- Fits on the end of a sliding yoke, lays a steel cover band back into its bed and keeps paper dust out.
- Datum: yoke's end face (x outward), middle of the barrel (height).
- Yoke: 25 mm wide, top at 39, M3 threads at ±8.5 to the side, height 35, usable depth 4.5 mm.
- Barrel: flat top at 26.
- Cover band: stainless, 7 × 0.15 mm. It leaves the yoke 0.3 mm above its bed and must lie flat by x 6.5, its top then at 25.95. Keep its bending stress under 350 MPa.
- Two loose wear strips end at the yoke's face, just above the barrel, at ±10.4, and must be kept in.
- About 20 mm is free outward at the end of travel. Nothing may stand above the yoke.
- 3,000 a year.

The band has to be pressed down without a sharp bend. The underside has a heel with a 50 mm radius over the first 3.4 mm, where the band runs in; there the moulding draft of 0.6° cuts off the arc, which is drawn 5.5 mm long. This leaves a corner of under 2°, and the band passes 0.05 mm below it. Bending stress there is 193,000 × 0.15 / 100 = 290 MPa at most, which spring strip stands. Beyond the heel the sole slopes with the draft from height 26.07 to 26.03 at the outer edge, there only 0.03 mm above the barrel, so little dust gets under.

A notch from the outer face leaves a lip 5.3 mm long and 0.8 mm thick at its tip, which can give if grit passes. The notch's root is rounded 0.4 mm.

The shape suits moulding, and acetal slides on the band and springs back. The wiper is 7.5 mm thick and matches the yoke's width and top. M3 heads sink 3 mm into it, and their screws have 3.5 mm of thread in the yoke. The back is cored, with 2 mm of wall left in front of the deepest pocket, and the flat back face below closes off the wear strips.

The model, in CadQuery:

```python
"""End wiper."""

import math
import cadquery as cq

TOP = 39  # top of the yoke, from the barrel's middle
M3_CLEAR = 3.4
M3_HEAD_BORE = 6
M3_HEAD_H = 3
DRAFT = 0.6
YOKE_W = 25
WIPER_L = 7.5
TOP_RELIEF_W = 9
TOP_RELIEF = 0.4
LINE_DEPTH = 0.3
WIPER_SCREW_Y, WIPER_SCREW_Z = 8.5, 35
BAND_WAY_W = 7.8
WIPER_Z, WIPER_NOTCH, WIPER_NOTCH_R = 26.03, [(WIPER_L, 26.85), (2.2, 27.3), (2.2, 28.1), (WIPER_L, 29.8)], 0.4
HEEL_L, HEEL_R = 5.5, 50  # the crown under which the cover band comes down
WIPER_POCKETS = [(8, 6.6, 33.6, 5.5), (21.6, 2.2, 30.7, 3)]  # width, height, middle, depth


def both_sides(half):
    """A closed outline from its half on the +y side."""
    return [*half, *((-y, z) for y, z in reversed(half) if y)]


def sag(x, radius):
    """How far an arc has left its tangent after x."""
    return radius - math.sqrt(radius ** 2 - x ** 2)


def yoke_top():
    """The upper edge of yoke and wiper, with its shallow relief, from the middle outward."""
    return [(TOP_RELIEF_W / 2 - TOP_RELIEF, TOP - TOP_RELIEF), (TOP_RELIEF_W / 2, TOP), (YOKE_W / 2 - LINE_DEPTH, TOP), (YOKE_W / 2, TOP - LINE_DEPTH)]


def wiper_body():
    outline = both_sides([*yoke_top(), (YOKE_W / 2, WIPER_Z)])
    front = cq.Workplane("YZ", origin=(WIPER_L, 0, 0)).polyline(outline).close().val()
    inset = WIPER_L * math.tan(math.radians(DRAFT))
    back = front.offset2D(-inset, "intersection")[0].moved(cq.Location((-WIPER_L, 0, 0)))
    body = cq.Workplane(obj=cq.Solid.makeLoft([front, back], True))
    # The heel is crowned where the cover band runs in
    start, middle, end = [(x, WIPER_Z + sag(HEEL_L - x, HEEL_R)) for x in (HEEL_L, HEEL_L / 2, 0)]
    heel = (
        cq.Workplane("XZ")
        .moveTo(*start)
        .threePointArc(middle, end)
        .lineTo(0, WIPER_Z)
        .close()
        .extrude(BAND_WAY_W / 2, both=True)
    )
    return body.cut(heel)


def wiper_pocket():
    pocket = cq.Workplane("YZ")
    for width, height, z, depth in WIPER_POCKETS:
        outline = cq.Sketch().rect(width, height).vertices().fillet(0.8)
        pocket = pocket.add(
            cq.Workplane("YZ", origin=(0, 0, z)).placeSketch(outline).extrude(depth, taper=DRAFT)
        )
    return pocket.combine()


def wiper_notch(reach):
    return (
        cq.Workplane("XZ")
        .polyline(WIPER_NOTCH)
        .close()
        .extrude(reach, both=True)
        .edges("|Y")
        .edges("<X")
        .fillet(WIPER_NOTCH_R)
    )


# The notch leaves a springy lip that lays the cover band down
wiper = wiper_body().cut(wiper_notch(YOKE_W))
for d, floor, depth in ((M3_HEAD_BORE, WIPER_L - M3_HEAD_H, M3_HEAD_H), (M3_CLEAR, 0, WIPER_L - M3_HEAD_H)):
    wiper = wiper.cut(
        cq.Workplane("YZ", origin=(floor, 0, 0))
        .pushPoints([(-WIPER_SCREW_Y, WIPER_SCREW_Z), (WIPER_SCREW_Y, WIPER_SCREW_Z)])
        .circle(d / 2)
        .extrude(depth, taper=-DRAFT)
    )
wiper = wiper.cut(wiper_pocket())  # coring

result = wiper
```
